- Inside a swimming robot's dry pressure tube, a rack of four rods carries circuit boards and, ahead of them, a water bladder. This part keeps the rack central in the tube and the bladder off the boards.
- Tube bore: 77 mm. The rack slides in and out along it for service.
- Rods: M3, at x = ±27 and z = ±18 mm from the tube's axis. Spacer tubes of 5 mm outside diameter clamp the part from both faces.
- The bladder ends 4 mm ahead of it, on the axis, and holds 0.3 kg of water when full.
- Several leads must pass it, most of them low in the tube near x = 0 and one at the side.
- Five a year.

The part has to touch the tube in a few places and leave the rest open for wires, so it is a cross, not a disc. Each of the four arms runs out through a rod hole, which puts the rods' load straight into the arm that meets the tube.

The arms end on a 76 mm circle. In a 77 mm bore that is 0.5 mm all round: close enough to centre the rack, loose enough to slide. Their ends are rounded across the tube, so no corner points at its wall. The edges that lead as the rack slides are square, but PA12 is softer than the tube's acrylic and does not scratch it.

Round each 3.4 mm rod hole the arm swells to 9 mm, a full seat for the 5 mm spacers. A 26 mm hub in the middle stands between bladder and boards. The wide gaps below and at the sides pass the leads.

The load is only about 3 N of water, so strength does not set the 7 mm arms or the 5 mm thickness. Sintered PA12 needs no tool for five pieces and does not conduct beside the boards.

The model, in CadQuery:

```python
"""Rear support."""

import math
import cadquery as cq

MID_BORE = 77
M3_CLEAR = 3.4
RACK_RODS = [(x, z) for x in (-27, 27) for z in (-18, 18)]
SUPPORT_T, SUPPORT_HUB, SUPPORT_ARM = 5, 13, 7


def support_cross():
    """Four arms that pass the rack's rods and centre it in the tube."""
    reach = MID_BORE / 2 - 0.5
    body = cq.Workplane("XZ").circle(SUPPORT_HUB).extrude(-SUPPORT_T)
    for x, z in RACK_RODS[:2]:
        angle = math.degrees(math.atan2(z, x))
        body = body.union(
            cq.Workplane("XZ").slot2D(2 * reach, SUPPORT_ARM, angle).extrude(-SUPPORT_T)
        )
    body = body.union(cq.Workplane("XZ").pushPoints(RACK_RODS).circle(4.5).extrude(-SUPPORT_T))
    body = (
        body.edges("|Y")
        .filter(
            lambda e: abs(math.hypot(e.Center().x, e.Center().z) - SUPPORT_HUB) < 0.01
            and abs(e.Center().z) > 8
        )
        .fillet(8)
    )
    return body.cut(
        cq.Workplane("XZ").pushPoints(RACK_RODS).circle(M3_CLEAR / 2).extrude(-SUPPORT_T)
    )


result = support_cross()
```
